- Steadies a long, thin strut that runs below a drone's rotor arm, partway along it.
- The arm is a carbon tube, 90 mm outside. It must not be drilled.
- Datum: on the arm's axis, at the middle of the stretch that is free for an attachment, 100 mm long. x runs outward.
- The strut runs parallel, 132 mm below. A sleeve on it is 50 mm in diameter.
- The sleeve has an upright fin, 16 mm thick and 40 mm long, centred at x = 40. A 9 mm radius on each side blends it into the sleeve. It reaches 47 mm above the strut's axis, with a 6.6 mm cross hole 38 mm above that axis.
- Load: 170 N in any direction, when someone lifts the arm by its strut. Vibration in flight.
- 48 a year, outdoors.

Because the tube may not be drilled, the link is bonded to it. A cradle with a 90.2 mm bore fits under the tube and is 52 mm wide. It gives roughly 4,500 mm² of bond, so 170 N hardly loads it.

The fin stands 40 mm further out than the cradle, so the body slants outward between them. Below, it becomes a fork, 68 mm long, with 17.9 mm on each side of the 16.2 mm slot. A 16 mm slot would be no wider than the fin, so the fin might not go in. The extra 0.2 mm gives 0.1 mm of play on each side. A round relief clears the sleeve by 0.2 mm. One M6 bolt crosses the fork and fin at x = 40.

I mill it from 6061. Cradle, window and fork are all straight along the arm, so cutters reach them from both ends. The slanted outline is cut from the sides. The window through the middle leaves 4 mm walls and takes out metal that such a small load does not need. Inner corners are rounded for the cutter.

The model, in build123d:

```python
"""Slant link. Its cradle is bonded under the arm's tube; its fork leans outward, and takes the sleeve's fin."""

import math
from build123d import *

X, Y, Z = Vector(1, 0, 0), Vector(0, 1, 0), Vector(0, 0, 1)
DOWN = (Align.CENTER, Align.CENTER, Align.MAX)


def sin(degrees):
    return math.sin(math.radians(degrees))


def cos(degrees):
    return math.cos(math.radians(degrees))


def spot(point, way=Z):
    """The place of a hole's mouth or a screw's head; its z points out of the work."""
    return Plane(point, z_dir=way).location


CLEAR = {3: 3.4, 4: 4.5, 5: 5.5, 6: 6.6, 8: 9, 10: 11}
BOND = 0.2  # on the diameter of a bonded tube joint
TUBE_D = 90
STRUT_DROP = 132
FIN_T = 16
LINK_T = 52
LINK_L = 68
LINK_BOTTOM = -118
SLANT, CRADLE_L = 40, 92
STRUT_SLEEVE_D = 50
STRUT_FIN_TOP = 47
STRUT_BOLT_Z = 38
LINK_BOLT_ZS = (-62, STRUT_BOLT_Z - STRUT_DROP)


def outline(corners, plane=Plane.XY):
    """A face through corners (u, v) or (u, v, radius) on a plane."""
    runs = []
    for before, corner, after in zip(corners[-1:] + corners[:-1], corners, corners[1:] + corners[:1]):
        here, radius = Vector(*corner[:2]), corner[2] if len(corner) > 2 else 0
        if not radius:
            runs.append([here])
            continue
        back, on = ((Vector(*other[:2]) - here).normalized() for other in (before, after))
        half = math.acos(back.dot(on)) / 2
        reach = radius / math.tan(half)
        runs.append([here + back * reach, here + (back + on).normalized() * (radius / math.sin(half) - radius), here + on * reach])
    edges = []
    for run, following in zip(runs, runs[1:] + runs[:1]):
        if len(run) == 3:
            edges.append(Edge.make_three_point_arc(*run))
        if (following[0] - run[-1]).length > 1e-6:
            edges.append(Edge.make_line(run[-1], following[0]))
    face = Face(Wire(edges))
    return plane * (face if face.normal_at().Z > 0 else -face)


def rectangle(u0, u1, v0, v1, radius=0, plane=Plane.XY):
    return outline([(u0, v0, radius), (u1, v0, radius), (u1, v1, radius), (u0, v1, radius)], plane)


def holes(spots, diameter, depth):
    with Locations(*spots):
        Cylinder(diameter / 2, depth, align=DOWN, mode=Mode.SUBTRACT)


def finned_round(diameter, fins, blend, plane):
    """A round section with fins (angle, thickness, height), blended into it."""
    radius = diameter / 2
    with BuildSketch() as section:
        Circle(radius)
        for angle, thickness, height in fins:
            Rectangle(height, thickness, rotation=angle, align=(Align.MIN, Align.CENTER))
        fillet([v for v in section.vertices() if abs(math.hypot(v.X, v.Y) - radius) < 0.01
                and any(abs(abs(v.Y * cos(a) - v.X * sin(a)) - t / 2) < 0.01 and v.X * cos(a) + v.Y * sin(a) > 0 for a, t, _ in fins)], blend)
    return plane * section.sketch


def over_sleeve():
    """The room that a link leaves for the strut's sleeve and its fin, seen along the arm."""
    with BuildSketch() as room:
        add(finned_round(STRUT_SLEEVE_D + 0.4, [(90, FIN_T + 0.2, STRUT_FIN_TOP + 7)], 10, Plane.XY))  # the fin has 0.1 of play on each side
        fillet(room.vertices().group_by(Axis.Y)[-1], 6.5)
    return Plane.YZ.shift_origin((0, 0, -STRUT_DROP)) * room.sketch


top, cradle, toe, inner, outer = -35, -TUBE_D / 2 - 4, STRUT_BOLT_Z - STRUT_DROP + 2, SLANT - LINK_L / 2, SLANT + LINK_L / 2
side = [(-CRADLE_L / 2, top), (-CRADLE_L / 2, cradle), (-LINK_L / 2, cradle, 7), (inner, toe, 12), (inner, LINK_BOTTOM),
        (outer, LINK_BOTTOM), (outer, toe, 12), (LINK_L / 2 - 4, top)]
with BuildPart() as link:
    extrude(outline(side, Plane.XZ), LINK_T / 2, both=True)
    holes([spot((CRADLE_L, 0, 0), X)], TUBE_D + BOND, 2 * CRADLE_L)
    extrude(over_sleeve(), CRADLE_L, both=True, mode=Mode.SUBTRACT)
    wall = LINK_T / 2 - 4
    extrude(rectangle(-wall, wall, STRUT_FIN_TOP + 11 - STRUT_DROP, cradle - 1, 7, Plane.YZ), CRADLE_L, both=True, mode=Mode.SUBTRACT)
    holes([spot((SLANT, LINK_T / 2, LINK_BOLT_ZS[1]), Y)], CLEAR[6], LINK_T)

result = link.part
```
